A small servo motor needs a stator core 50 mm long, built from equal sheets. The core has twelve teeth round a ten-pole magnet rotor that is 28 mm across and turns at up to 7,000 rpm, which is 583 Hz in the steel. A running gap of 0.5 mm is wanted.

Outside, the core is shrunk into a thin aluminium housing with a 50 mm bore, which may be stretched by no more than 0.03 mm. Potting resin, poured in afterwards, fills pockets in that bore and keys the core there. A winding needle lays 68 turns of 0.335 mm wire on each tooth and needs a clear lane of 1.5 mm into every slot. Each slot also gets a 0.2 mm liner.

On both ends sits an insulator with two 1.4 mm pegs at radius 23.2 mm, opposite each other and in line with the middle of a tooth. We build 3,000 cores a year.

With 0.5 mm sheet a core takes 100 laminations, so 300,000 a year, and a progressive die is the obvious way. I choose M400-50A with bonding varnish. Thinner sheet would lose less at 583 Hz but needs more strokes for each core.

Bore and outside are cut in one stroke, which keeps them concentric. The bore is 29 mm for the 0.5 mm gap, and the outside 50.02 mm for a light shrink fit. On this diameter aluminium outgrows steel by about 0.0006 mm per kelvin, so the fit's grip is gone some 35 K above room temperature. The core therefore goes in wet with retaining compound, which together with the resin holds it in a warm motor.

Slot openings are 1.6 mm wide with parallel sides, so the needle passes. The teeth are 3.8 mm wide from shoe to ring, which leaves the rest of the slot to copper. Half of a tooth's flux returns each way round the ring, so 1.9 mm of steel would do there; the ring has 2.5 mm at its thinnest, behind the middle of a slot.

The two 1.5 mm peg holes lie behind teeth, where the ring is widest. Slot corners have a 0.25 mm radius, which spares the punches.

The model, in build123d:

```python
"""Stator lamination."""

from math import cos, hypot, radians, sin, tan
from build123d import *

BORE_D = 50
TEETH = 12
SHEET_T = 0.5
STATOR_D = BORE_D + 0.02  # shrunk in lightly, which spares the thin housing in the cold; retaining compound and resin hold it when warm
STATOR_BORE, TOOTH_W, SHOE_X, YOKE_X, SLOT_OPENING, PUNCH_R = 29, 3.8, 15.5, 21.7, 1.6, 0.25  # the winding needle passes the opening
PEG_R = 23.2
PEG_HOLE = 1.5
UP = (Align.CENTER, Align.CENTER, Align.MIN)


def polar(r, angle):
    return (r * cos(radians(angle)), r * sin(radians(angle)))


def circle_of(r, count, first=0):
    return [polar(r, first + 360 * k / count) for k in range(count)]


def spun(x, y, angle):
    return (x * cos(radians(angle)) - y * sin(radians(angle)), x * sin(radians(angle)) + y * cos(radians(angle)))


def level(z, spots):
    return [(x, y, z) for x, y in spots]


def holes(spots, d, start, end):
    """Plain holes along z between two levels."""
    with Locations(*level(min(start, end), spots)):
        Cylinder(d / 2, abs(end - start), align=UP, mode=Mode.SUBTRACT)


def rounded_outline(outline):
    """A sketch through (x, y, corner radius) points."""
    with BuildSketch() as sketch:
        Polygon(*[(x, y) for x, y, _ in outline], align=None)
        for radius in sorted({r for *_, r in outline if r}):
            fillet([v for v in sketch.vertices() if any(r == radius and hypot(v.X - x, v.Y - y) < 1e-6 for x, y, r in outline)], radius)
    return sketch.sketch


TOOTH_PITCH = 360 / TEETH
HALF_PITCH = TOOTH_PITCH / 2
SLOT_SLOPE, SLOT_COS = tan(radians(HALF_PITCH)), cos(radians(HALF_PITCH))
SLOT_ANGLES = [k * TOOTH_PITCH for k in range(TEETH)]
TOOTH_ANGLES = [angle + HALF_PITCH for angle in SLOT_ANGLES]
PEG_SPOTS = circle_of(PEG_R, 2, TOOTH_ANGLES[0])


def lane_edge(x, margin=0.0):
    """How far the needle's lane lies from a tooth's middle, at x along the tooth."""
    return x * SLOT_SLOPE - (SLOT_OPENING / 2 + margin) / SLOT_COS


def slot_corners(end_x, inset=0.0, margin=0.0):
    """Round a slot that points to +x, inset from the steel: from end_x on the lane's edge past shoe, flank and yoke to the other edge."""
    shoe, flank, yoke = SHOE_X + inset, TOOTH_W / 2 + inset, YOKE_X - inset
    side = [spun(x, y, -HALF_PITCH) for x, y in ((shoe, lane_edge(shoe, margin)), (shoe, flank), (yoke, flank))]
    side.insert(0, (end_x, side[0][1]))
    return [*side, (yoke / SLOT_COS, 0), *[(x, -y) for x, y in side[::-1]]]


def slot_outline():
    first, *rounded, last = slot_corners(STATOR_BORE / 2 - 1.5)
    return [(*first, 0), *[(x, y, PUNCH_R) for x, y in rounded], (*last, 0)]


def slotted_ring(outside, bore):
    slot = rounded_outline(slot_outline())
    with BuildSketch() as ring:
        Circle(outside / 2)
        Circle(bore / 2, mode=Mode.SUBTRACT)
        with PolarLocations(0, TEETH):
            add(slot, mode=Mode.SUBTRACT)
    return ring.sketch


with BuildPart() as sheet:
    extrude(slotted_ring(STATOR_D, STATOR_BORE), amount=SHEET_T)
    holes(PEG_SPOTS, PEG_HOLE, 0, SHEET_T)

result = sheet.part
```
